Datum: the vehicle's turning centre at floor level, x forward.

- Closes the rear end of a driverless vehicle between its skirt and its plastic hood, and comes off to the rear for service.
- Body outline: end arc of 605 mm radius about the datum, 25.5° to each side; a 6 mm flat; corner radius 118 mm; straight sides 333 mm from the middle.
- Skirt: on that outline, top edge at 236 mm.
- Hood: lower edge between 430 and 461 mm high; inner face 8.5 mm outside the outline at 470 mm high, widening to 10.6 mm at 430 mm. It comes off before the panel.
- Next panel: starts at x = -259 mm.
- Frame: one M6 thread on each side at x = -290 mm, 249 mm high, its face 0.4 mm outside the outline.
- Load: own weight and knocks. 20 a year.

One sheet can wrap the whole end, because the outline curves in a single direction. I take 2 mm S235, laser cut flat and rolled to the arcs, then powder coated once its rest is welded in.

Its inner face runs 0.5 mm outside the outline, so it slips over the skirt. It reaches from 232 to 470 mm: 4 mm over the skirt's edge, and at least 9 mm up behind the hood's. No gap shows, and the hood still clears it. The ends stop at x = -261 mm, 2 mm short of the next panel.

Two 7 mm holes meet the frame's threads. With one screw a side the panel comes off quickly once the hood is away, but there is a price. It weighs about 4.4 kg, centred some 200 mm behind the screws, so without a rest clamping friction alone would have to hold about 9 N m. An M6 screw clamps with some 6.5 kN; with a friction of 0.15 on both faces of the sheet, at a mean radius of 4.5 mm, the two screws hold about 17.5 N m. That would bear the weight, but a downward knock of some 30 N at the end would use up what is left, and the panel would sag. So it has a rest: a steel bar 30 x 10 x 4 mm, welded flat inside the middle of the end with its underside at 236 mm, so that it sits on the skirt's edge. It is welded along its top, which keeps the underside clean, and slides off over that edge to the rear. The rest bears about 28 N of the weight, and passes a downward knock at the end straight into the skirt. An upward one has friction and weight against it, which together hold some 80 N there. The hold is still to be tested on the first one.

The model, in build123d:

```python
"""Rear panel."""

from math import acos, cos, radians, sin, tan
from build123d import *

END_R, END_ANGLE, CORNER_R, LAND = 605, 25.5, 118, 6  # plan: end arc, corner arc, and the short flat between them
HALF_WIDTH = (END_R - CORNER_R) * sin(radians(END_ANGLE)) + LAND * cos(radians(END_ANGLE)) + CORNER_R
CORNER_X = (END_R - CORNER_R) * cos(radians(END_ANGLE)) - LAND * sin(radians(END_ANGLE))
PANEL_Z, PANEL_TOP, PANEL_T, PANEL_GAP, SPLIT_X = 232, 470, 2, 0.5, -260
PANEL_SCREW_Z, PANEL_BLOCKS, PANEL_SCREW_PITCH = 249, (-260, 323), 60
SKIRT_TOP, REST = 236, (30, 10, 4)  # the bar that sits on the skirt's edge: wide, high, thick


def polygon(points):
    """A flat face through the corners; a third number rounds that corner, or chamfers it if negative."""
    corners, edges = [], []
    for a, b, c in zip(points[-1:] + points[:-1], points, points[1:] + points[:1]):
        p, r = Vector(*b[:2]), b[2] if len(b) > 2 else 0
        u, v = (Vector(*a[:2]) - p).normalized(), (Vector(*c[:2]) - p).normalized()
        half = acos(max(-1, u.dot(v))) / 2
        back = r / tan(half) if r > 0 else -r
        corners.append((p + u * back, p + (u + v).normalized() * (r / sin(half) - r) if r > 0 else None, p + v * back))
    for (start, crown, end), following in zip(corners, corners[1:] + corners[:1]):
        if (end - start).length > 1e-6:
            edges.append(Edge.make_line(start, end) if crown is None else Edge.make_three_point_arc(start, crown, end))
        if (following[0] - end).length > 1e-6:
            edges.append(Edge.make_line(end, following[0]))
    face = Face(Wire(edges))
    return face if face.normal_at().Z > 0 else -face


def rectangle(u0, u1, v0, v1, r=0):
    return polygon([(u0, v0, r), (u1, v0, r), (u1, v1, r), (u0, v1, r)])


def disc(d, at=(0, 0)):
    return Face(Wire.make_circle(d / 2, Plane((*at, 0))))


def pad(faces, start, end, plane=Plane.XY, mode=Mode.ADD):
    """Extrudes flat faces, laid on the plane, between two heights over it."""
    faces = faces if isinstance(faces, list) else [faces]
    extrude([plane.offset(start) * f for f in faces], amount=end - start, dir=plane.z_dir, mode=mode)


def pocket(faces, start, end, plane=Plane.XY):
    pad(faces, start, end, plane, Mode.SUBTRACT)


def polar(r, angle):
    return r * cos(radians(angle)), r * sin(radians(angle))


def near(y):
    """A face that looks to -y, with axes x and z."""
    return Plane((0, y, 0), (1, 0, 0), (0, -1, 0))


def plan(out=0, land=LAND):
    """The body's outline from above, so far outside the skirt."""
    centre = Vector(CORNER_X, HALF_WIDTH - CORNER_R)
    r, angle = (END_R, END_ANGLE) if land else (centre.length + CORNER_R, Vector(1, 0).get_angle(centre))
    edges = []
    for i in (1, -1):
        edges.append(Edge.make_three_point_arc(*((i * x, y) for x, y in (polar(r + out, a) for a in (-angle, 0, angle)))))
        edges.append(Edge.make_line((-CORNER_X, i * (HALF_WIDTH + out)), (CORNER_X, i * (HALF_WIDTH + out))))
        for j in (1, -1):
            arc = [(i * q.X, j * q.Y) for q in (Vector(polar(r + out, angle)), *(centre + Vector(polar(CORNER_R + out, a)) for a in (angle, 60, 90)))]
            edges += [Edge.make_three_point_arc(*arc[1:])] + ([Edge.make_line(*arc[:2])] if land else [])
    face = Face(Wire(edges))
    return face if face.normal_at().Z > 0 else -face


def band(out, t, x0, x1):
    return ((plan(out) - plan(out - t)) & rectangle(x0, x1, -400, 400)).faces()[0]


PANEL_SCREWS = [x + k * PANEL_SCREW_PITCH / 2 for x in PANEL_BLOCKS for k in (-1, 1)]

with BuildPart() as p:
    pad(band(PANEL_GAP + PANEL_T, PANEL_T, -700, SPLIT_X - 1), PANEL_Z, PANEL_TOP)
    wide, high, thick = REST
    inside = -END_R - PANEL_GAP
    pad(rectangle(inside - 0.5, inside + thick, -wide / 2, wide / 2), SKIRT_TOP, SKIRT_TOP + high)  # drawn 0.5 into the curved sheet, to join it
    pocket(disc(7, (PANEL_SCREWS[0], PANEL_SCREW_Z)), -400, 400, near(0))

result = p.part
```
